Under a glass table runs a belt-driven linear axis. Tape scraps and glass splinters fall on it, and its open top has to be covered along the whole length while the slider passes.

Measure from the axis's middle; y = 0 is its centre line.
- The cover lies on two end housings, 1,530 mm apart.
- The slider passes the cover on both sides with two upright wings, whose inner faces are 40 mm apart.
- Belt clamps on the slider pass 5 mm below the cover's underside.
- At x = -777 there are M4 threads at y = ±10.
- At x = +777, two eccentric bushes turn about M4 screws at y = ±10. Their collars are 9 mm across and 0.7 high, with 1.5 mm throw, and can pull 1,200 N in all.

Thirty a year are enough.

Nothing may support the cover between the housings, since the slider's clamps pass beneath it. A stiff lid would have to be thick; a thin band pulled tight does the same job.

I take 0.8 mm stainless 304, 38 mm wide, which leaves 1 mm to each wing. The band weighs 0.0024 N/mm, so at 1,200 N it sags 0.0024 x 1,530² / (8 x 1,200) = 0.6 mm of the 5 available. The pull is 39 MPa in the full band and 79 MPa between the large holes. It stretches the band about 0.3 mm, well within the bushes' throw.

The blank is laser cut, 1,578 mm long, and stays flat. One end has two 4.5 mm holes for fixed screws. The other has two 9.5 mm holes for the collars, set 0.25 mm short so that each collar bears on the outer edge of its hole.

The model, in CadQuery:

```python
"""Under cover band."""

import cadquery as cq

BOTH = (-1, 1)
CLEAR = {3: 3.4, 4: 4.5, 5: 5.5, 6: 6.6, 8: 9, 10: 11}
BAND_W, BAND_T, BAND_SCREW = 38, 0.8, (12, 10)
BUSH_D = 9
BUSH_THROW = 1.5
MODULE_L = {"Side": 2990, "Bridge": 1410, "Under": 1530}

kind = "Under"

reach = MODULE_L[kind] / 2 + BAND_SCREW[0]
band = (
    cq.Workplane("XY")
    .box(2 * reach + 24, BAND_W, BAND_T, centered=(True, True, False))
    .faces(">Z")
    .workplane(origin=(0, 0, 0))
    .pushPoints([(-reach, s * BAND_SCREW[1]) for s in BOTH])
    .hole(CLEAR[4])
    .pushPoints([(reach - 0.25, s * (BAND_SCREW[1] - BUSH_THROW)) for s in BOTH])
    .hole(BUSH_D + 0.5)
)

result = band
```
